Hold a 3.3 kg battery upright against the frame of a balancing robot. Two of these pieces share the job, so order 20 a year.

The datum is the middle of the pack's back face, which lies against two horizontal bars. The pack is 280 mm high and 40 mm deep. Where each piece passes it has a waist 33 mm wide, in which its height drops to 271.4 mm. A foam pad, 3 mm thick when free, covers the front there and should end up about 2 mm thick.

The bars' front faces are level with the pack's back. Their M5 threads lie 150 mm above and below the datum, in pairs 18 mm apart, centred on the waist. The robot leans back and forth all day; allow for a 5 g jolt in any direction. A technician must be able to change the pack from the front.

A jolt of 5 g on 3.3 kg is 162 N, or 81 N for each strap. A plain hat-shaped strip does this: S235, 2 mm thick and 32 mm wide, cut by laser, bent four times on the brake and zinc plated.

The inside is 272 mm high, so it just passes over the waist, and the waist's sides stop the pack from shifting sideways. The inside depth is 42 mm. With the 40 mm pack that squeezes the foam from 3 to 2 mm and takes up tolerance without rattle.

The lower leg carries the weight. With 81 N acting 20 mm from the bars on a section modulus of 32 × 2² / 6 = 21 mm³, it sees about 76 MPa.

The feet reach 24 mm past the pack's waist, which leaves room for the screw heads beside the bend. Two 6 mm holes in each give the M5 screws 0.5 mm play a side for the bends' scatter.

The part in build123d (millimetres):

```python
"""Battery strap.

The middle of the pack's back face, the brief's datum, lies at x = -7.5, y = 320.
y points up and -x to the front; z runs across, from the middle of the waist.
"""

import math
from build123d import *

CARRIER_HALF = 81
STRIP_W, STRIP_T, STRIP_ROOT, STRIP_TIP, STRIP_SLANT = 21, 3, -131, -420, 13
MEMBER_Z = (170, 470)
MEMBER_T = 15
BATTERY_H = 280
BATTERY_T = 40
BATTERY_WAIST = 4
STRAP_W = 32
STRAP_T = 2
STRAP_FOOT = 24
STRAP_PITCH = 18
PAD_T = 2
THREAD = {3: (0.5, 2.5, 3.4), 4: (0.7, 3.3, 4.5), 5: (0.8, 4.2, 5.5), 6: (1, 5, 6.6), 8: (1.25, 6.8, 9)}
UP, DOWN = (0, 0, 1), (0, 0, -1)
SIDES = (1, -1)  # left, right


def shifted(points, by):
    return [(x + by[0], y + by[1]) for x, y in points]


def turn_at(a, b, c):
    """The unit ways into and out of corner b, and the angle turned there, positive to the right."""
    into, out = (Vector(b) - Vector(a)).normalized(), (Vector(c) - Vector(b)).normalized()
    return into, out, math.atan2(-into.cross(out).Z, into.dot(out))


def outline(corners):
    """A flat face within corners (x, y) or (x, y, radius)."""
    runs = []
    for k, corner in enumerate(corners):
        at, r = Vector(corner[:2]), corner[2] if len(corner) > 2 else 0
        into, out, angle = turn_at(corners[k - 1][:2], corner[:2], corners[(k + 1) % len(corners)][:2])
        leg = r * math.tan(abs(angle) / 2)
        runs.append((at - into * leg, at + (out - into).normalized() * r * (1 / math.cos(angle / 2) - 1), at + out * leg) if leg else (at,))
    edges = []
    for before, run in zip([runs[-1], *runs], runs):
        edges.append(Edge.make_line(before[-1], run[0]))
        if len(run) == 3:
            edges.append(Edge.make_three_point_arc(*run))
    face = Face(Wire(edges))
    return face if face.normal_at().Z > 0 else -face


def prism(corners, start, end, plane=Plane.XY):
    """An outline drawn on a plane, extruded from start to end along its normal."""
    face = outline(corners) if isinstance(corners, list) else corners
    return Solid.extrude(plane.offset(start) * face.faces()[0], plane.z_dir * (end - start))


class Fold:
    """A sheet folded along a path of corners in the xy plane, with its material to the right of the path.
    In the blank, x runs along the path and y is the piece's z."""

    def __init__(self, path, radii, t, k=0.5):
        self.t, self.k, self.flats, self.bends = t, k, [], []
        start, w = Vector(path[0]), 0
        for a, b, c, r in zip(path, path[1:], [*path[2:], None], [*radii, 0]):
            into, out, angle = turn_at(a, b, c) if c else ((Vector(b) - Vector(a)).normalized(), None, 0)
            right, reach = Vector(into.Y, -into.X), r + t * (angle > 0)
            leg = reach * math.tan(abs(angle) / 2)
            length = (Vector(b) - start).length - leg
            self.flats.append((Plane(start - into * w, into, right), w, w + length))
            w += length
            if c:
                allowance = abs(angle) * (r + k * t)
                self.bends.append((Vector(b) - into * leg + right * math.copysign(reach, angle), r, math.degrees(angle), w, w + allowance))
                start, w = Vector(b) + out * leg, w + allowance
        self.length = w

    def along(self, flat, point):
        """Where a point of that flat lies in the blank."""
        return self.flats[flat][0].to_local_coords(Vector(point)).X

    def point(self, flat, w):
        return self.flats[flat][0].from_local_coords((w, 0, 0))

    def solid(self, blank):
        strip = lambda w0, w1: (blank & outline([(w0, -999), (w1, -999), (w1, 999), (w0, 999)])).faces()
        parts = [Solid.extrude(plane * face, plane.z_dir * self.t) for plane, w0, w1 in self.flats for face in strip(w0, w1)]
        for (plane, *_), (centre, _, angle, w0, w1) in zip(self.flats, self.bends):
            for face in strip(w0, w1):
                low, high = face.bounding_box().min.Y, face.bounding_box().max.Y
                section = Face(Wire.make_polygon([plane.from_local_coords((w0, y, z)) for y, z in ((low, 0), (high, 0), (high, self.t), (low, self.t))]))
                parts.append(Solid.revolve(section, abs(angle), Axis(centre, DOWN if angle > 0 else UP)))
        return parts[0].fuse(*parts[1:]).clean()


def flipped(corners, x=1, y=1):
    return [(x * c[0], y * c[1], *c[2:]) for c in corners]


def strip_outline(grow=0, beyond=0):
    inner, outer, slant = CARRIER_HALF - STRIP_W - grow, CARRIER_HALF + beyond, STRIP_SLANT * beyond / STRIP_W
    half = (STRIP_ROOT - STRIP_TIP) / 2 + grow
    return [(outer, -half - slant), (outer, half + slant), (inner, half - STRIP_SLANT, 3.5), (inner, STRIP_SLANT - half, 3.5)]


def make_grip_strip():
    with BuildPart() as strip:
        add(prism(strip_outline(), 0, STRIP_T))
    return strip.part


BATTERY_Z, BATTERY_BACK = sum(MEMBER_Z) / 2, -MEMBER_T / 2
BATTERY_FRONT, STRAP_REACH = BATTERY_BACK - BATTERY_T, BATTERY_H / 2 - BATTERY_WAIST
STRAP_HALF = [(BATTERY_BACK, STRAP_REACH + STRAP_FOOT), (BATTERY_BACK, STRAP_REACH), (BATTERY_FRONT - PAD_T, STRAP_REACH)]
STRAP_FOLD = Fold(shifted(STRAP_HALF + flipped(STRAP_HALF, y=-1)[::-1], (0, BATTERY_Z)), [STRAP_T] * 4, STRAP_T, 0.38)


def strip_blank(fold, width, holes):
    """holes: (flat, point on the path, place across, diameter)"""
    with BuildSketch() as blank:
        RectangleRounded(fold.length, width, 3, align=(Align.MIN, Align.CENTER))
        for flat, point, across, d in holes:
            with Locations((fold.along(flat, point), across)):
                Circle(d / 2, mode=Mode.SUBTRACT)
    return blank.sketch


def strap_blank():
    return strip_blank(STRAP_FOLD, STRAP_W, [(flat, (0, z), side * STRAP_PITCH / 2, THREAD[5][2] + 0.5) for flat, z in zip((4, 0), MEMBER_Z)
        for side in SIDES])


strip = make_grip_strip()

with BuildPart() as strap:
    add(STRAP_FOLD.solid(strap_blank()))

result = strap.part
```
